A joint drive of a walking exoskeleton has a greased gear next to a dry toothed belt. A sealed bearing parts the two, but the gear's input hub is too small for it and has screw holes that leak.

Distances run from the hub's free end toward the gear.

- Hub: 25.1 mm diameter, steel, 5.5 mm long up to the gear's wider face.
- Two M4 set screws lie radially in the hub, 2.6 mm from its end. Grease must not pass them.
- Bearing: 30 x 37 x 4, standing from 0.6 to 4.6 mm. Its inner ring is 32.4 mm across outside; the outer ring begins at 32.8 mm. The outer ring slides in its housing, so the inner one must be held in place.
- Speed 3,000 rpm; the belt loads the bearing with about 230 N.
- 240 a year.

The part has to turn a 25.1 mm hub into a 30 mm bearing journal and close two screw holes on the way. A plain ring does both.

It is turned from 42CrMo4 tube. Bore and journal are cut in one chucking, so the journal sits off the hub's centre by no more than half the bore's play, 0.0125 mm, which is a run-out of up to 0.025 mm. Steel also expands with the hub and the ring.

- The bore is 25.125 mm. The 0.025 mm of play takes retaining compound, which fixes the sleeve and seals the screw holes beneath it.
- The journal is 30.004 mm, a light press fit for the inner ring. The wall is 2.4 mm.
- A collar 31.6 mm across stops the ring at 4.6 mm. It stays below the ring's own 32.4 mm, so it cannot touch the outer ring.
- The sleeve is 5.5 mm long and rests against the gear's wider face. 

Its other end is level with the hub's.

The part in CadQuery (millimetres):

```python
"""Seal sleeve."""

import cadquery as cq

WAVE_END = -14
COVER_BEARING = (30, 37, 4)
COVER_BEARING_Z = -13.4

STRAIN_WAVE_CUP_P = 5.2  # how far the input hub stands above the circular spline
STRAIN_WAVE_CUP_HUB = 25.1  # input hub diameter
SLEEVE_BORE, SLEEVE_R, SLEEVE_END = STRAIN_WAVE_CUP_HUB + 0.025, COVER_BEARING[0] / 2 + 0.002, WAVE_END + STRAIN_WAVE_CUP_P + 0.3  # 30 k5
SEAL_SLEEVE = [(SLEEVE_R, WAVE_END), (SLEEVE_R, COVER_BEARING_Z + COVER_BEARING[2]), (15.8, COVER_BEARING_Z + COVER_BEARING[2]), (15.8, SLEEVE_END)]


def make_seal_sleeve():
    """Bonded over the hub's set screws, it is the sealed bearing's journal. The hub's free end lies at z = -14, and z rises toward the gear."""
    return (
        cq.Workplane("XZ")
        .polyline([(SLEEVE_BORE / 2, WAVE_END), *SEAL_SLEEVE, (SLEEVE_BORE / 2, SLEEVE_END)])
        .close()
        .revolve(360, (0, 0, 0), (0, 1, 0))
    )


result = make_seal_sleeve()
```
